A robot's turret turns on its base and needs a hard stop. This part hangs from the turret and strikes a swinging steel dog on the base.

- Datum: the turret's underside, 270 mm from the turning axis. There it has a socket Ø32 and 21 mm deep, with an M12 thread in its floor.
- The dog's flank lies 34 to 52 mm below that face. The stop angle assumes a round striker of Ø40.
- The path is free between radii of 233 and 296 mm, down to 78 mm below the face.
- The drive's peak torque presses the dog against it with 50 kN sideways, from either direction.
- Factory air, some splash. 150 a year.

The load sits 43 mm below the face on average, so the peg bends with 50 kN × 43 mm = 2.15 kN m. I turn it from 42CrMo4 bar and plate it.

The Ø40 shank with its Ø13.5 screw hole sees about 350 MPa at the face. It reaches 71 mm down, past the whole flank of the dog. The screw head sinks 14 mm into the free end, which stops 5 mm short of the loaded band and leaves that band with only the Ø13.5 hole.

An 18 mm spigot centres the peg in the socket, and the shoulder seats on the turret. The spigot is the weak section: without the screw's clamp it would see about 700 MPa. A class 12.9 M12 pulls the shoulder down with some 59 kN and takes about half of the bending. The screw must therefore be fully tightened, and checked after any hard stop.

The part in build123d (millimetres):

```python
"""Stop peg, with its free end on z = 0 and its spigot up; the shoulder at z = 71 seats on the turret's underside.

RING_TOP and PEG_END are the heights of that underside and of the free end above the floor.
"""

import math
from build123d import *

PLAY = 0.04  # off the spigot's radius, so 0.08 on its diameter
LEAD = 1  # lead-in of bores and spigots
RING_TOP = 334
PEG_D = 40
PEG_END = 263
PEG_SPIGOT_D = 32
PEG_SPIGOT = 18
DOWN = (Align.CENTER, Align.CENTER, Align.MAX)


def corners(points, closed=True):
    """Each corner as one point; with a third number, rounded to that radius (three points) or, if negative, chamfered (two)."""
    out = []
    for k, point in enumerate(points):
        here, size = Vector(*point[:2]), point[2] if len(point) > 2 else 0
        if not size or not closed and k in (0, len(points) - 1):
            out.append([here])
            continue
        back, on = ((Vector(*points[i % len(points)][:2]) - here).normalized() for i in (k - 1, k + 1))
        half = math.radians(back.get_angle(on)) / 2
        leg = size / math.tan(half) if size > 0 else -size
        crown = [here + (back + on).normalized() * (size / math.sin(half) - size)] if size > 0 else []
        out.append([here + back * leg, *crown, here + on * leg])
    return out


def outline(points, plane=Plane.XY):
    """A face inside straight lines between corners."""
    turns, edges = corners(points), []
    for turn, after in zip(turns, turns[1:] + turns[:1]):
        if len(turn) > 1:
            edges.append(Edge.make_three_point_arc(*turn) if len(turn) == 3 else Edge.make_line(*turn))
        if (after[0] - turn[-1]).length > 1e-6:
            edges.append(Edge.make_line(turn[-1], after[0]))
    return plane * Face(Wire(edges))


def turned(profile, plane=Plane.XY, mode=Mode.ADD):
    """Feature: corners (radius, height) revolved about the plane's normal."""
    half = Plane(plane.origin, x_dir=plane.x_dir, z_dir=-plane.y_dir)
    revolve(outline(profile, half), Axis(plane.origin, plane.z_dir), mode=mode)


CLEAR = {3: 3.4, 4: 4.5, 5: 5.5, 6: 6.6, 8: 9, 10: 11, 12: 13.5, 16: 17.5, 24: 25}
SINK = {5: 10, 6: 11, 8: 15, 10: 18, 12: 20}


def drilled(patterns):
    """Feature: patterns of holes."""
    for holes in patterns.values():
        with Locations(*holes.places):
            Cylinder(holes.size / 2, holes.depth, align=DOWN, mode=Mode.SUBTRACT)


def lathe_piece(outside, inside=(), holes=None):
    with BuildPart() as piece:
        turned([*outside, *(inside[::-1] or [(0, outside[-1][1]), (0, outside[0][1])])])
        drilled(holes or {})
    return piece.part


PEG_LENGTH, PEG_SINK = RING_TOP - PEG_END, 14
PEG = ([(PEG_D / 2 - 1, 0), (PEG_D / 2, 1), (PEG_D / 2, PEG_LENGTH), (PEG_SPIGOT_D / 2 - PLAY, PEG_LENGTH),
        (PEG_SPIGOT_D / 2 - PLAY, PEG_LENGTH + PEG_SPIGOT - LEAD), (PEG_SPIGOT_D / 2 - PLAY - LEAD, PEG_LENGTH + PEG_SPIGOT)],
       [(SINK[12] / 2, 0), (SINK[12] / 2, PEG_SINK), (CLEAR[12] / 2, PEG_SINK), (CLEAR[12] / 2, PEG_LENGTH + PEG_SPIGOT)])

result = lathe_piece(*PEG)
```
